A linear module has pleated bellows over its top. Their stiffeners need a track along each side, inside the side covers. One piece must serve both sides, turned end for end.

Datum: x from the module's middle, y inward from the cover's inner face, z up from the underside.
- Track at z = 77; the stiffeners' ends are at y = 1. Each bellows weighs 0.11 kg.
- Stands on a beam at z = 42, with M3 threads at y = 9.5, x = ±85 and ±255.
- Seven M3 cover screws come from outside at z = 50, pitch 119, centred, on the front side only. They need threads here, as nobody can hold a nut inside.
- End plates at x = ±390.
- The carriage passes at y = 5.5 between z = 68 and 92; guide blocks pass at y = 7.5 above z = 46.6. A rail shoulder begins at y = 16.5.
- A cable grommet, 16 across, sits at x = 379, z = 51, in the front cover only.
- Dust and chips. 600 a year.

The load is tiny; the room decides the shape. I fold 1 mm stainless 304 into a channel: a 16 mm foot on the beam, a web flat against the cover, and a 4.5 mm lip at the top. The stiffeners bear on the lip's last 2.5 mm, past the bend, and the carriage still clears it by 1 mm. Bare stainless has no coating for the sliding stiffeners to wear off.

The foot stops 0.5 mm short of the rail's shoulder. Its four screw holes are plain 3.4 mm clearance.

Seven 4.2 mm holes in the web take M3 clinch nuts, which give the cover screws their threads without a nut to hold. They must be of the hardened grade sold for stainless sheet; ordinary ones don't bite into 304. On the other side of the module these holes stay empty, which lets one blank serve both.

One end is notched from x = 369, up to z = 61, to clear the grommet; the lip runs on above it. The strip is 778 mm long, 1 mm short of each end plate. Laser cutting and two bends make it without special tools.

The model, in CadQuery:

```python
"""X support strip."""

import cadquery as cq

END_T = 10
SHEET_T, SHEET_R = 1, 1  # covers, strips, flag and tray: thickness and inner bend radius
BEAM_TOP = 42  # the rails' seat
LEDGE_IN = 9.5
STRIP_TOP, STRIP_FOOT, STRIP_LIP, STRIP_SHORT = 77, 16, 4.5, 1  # bellows support strip

length = 800
strip_screws = (4, 170)
inner = length / 2 - END_T  # inner face of an end plate
strip_half = inner - STRIP_SHORT

UPPER_SCREWS, UPPER_Z = (7, 119), 50  # single row in the front cover
CLINCH_HOLE = 4.2  # M3 clinch nuts behind them
STRIP_NOTCH = (369, 61)  # x and z of the corner that clears the grommet
CLEARANCE = {3: 3.4}


def row(count, pitch):
    return [(k - (count - 1) / 2) * pitch for k in range(count)]


def strip_outline():
    """The strip's back lies on y = 0, against the cover."""
    return [
        (0, BEAM_TOP),
        (STRIP_FOOT, BEAM_TOP),
        (STRIP_FOOT, BEAM_TOP + SHEET_T),
        (SHEET_T, BEAM_TOP + SHEET_T),
        (SHEET_T, STRIP_TOP - SHEET_T),
        (STRIP_LIP, STRIP_TOP - SHEET_T),
        (STRIP_LIP, STRIP_TOP),
        (0, STRIP_TOP),
    ]


sheet = cq.Workplane("YZ").polyline(strip_outline()).close().extrude(strip_half, both=True)

# bends: inner, then outer radius
sheet = sheet.edges("|X").filter(lambda e: abs(e.Center().y - SHEET_T) < 0.01).fillet(SHEET_R)
sheet = sheet.edges("|X").filter(lambda e: abs(e.Center().y) < 0.01).filter(
    lambda e: min(abs(e.Center().z - BEAM_TOP), abs(e.Center().z - STRIP_TOP)) < 0.01
).fillet(SHEET_R + SHEET_T)

notch = (
    cq.Workplane("XY")
    .box(inner - STRIP_NOTCH[0], 2 * STRIP_FOOT, STRIP_NOTCH[1], centered=(False, True, False))
    .translate((STRIP_NOTCH[0], 0, 0))
)
fixing = (
    cq.Workplane("XY", origin=(0, 0, BEAM_TOP))
    .pushPoints([(x, LEDGE_IN) for x in row(*strip_screws)])
    .circle(CLEARANCE[3] / 2)
    .extrude(SHEET_T)
)
clinch_nuts = (
    cq.Workplane("XZ")
    .pushPoints([(x, UPPER_Z) for x in row(*UPPER_SCREWS)])
    .circle(CLINCH_HOLE / 2)
    .extrude(-SHEET_T)
)

result = sheet.cut(notch).cut(fixing).cut(clinch_nuts)
```
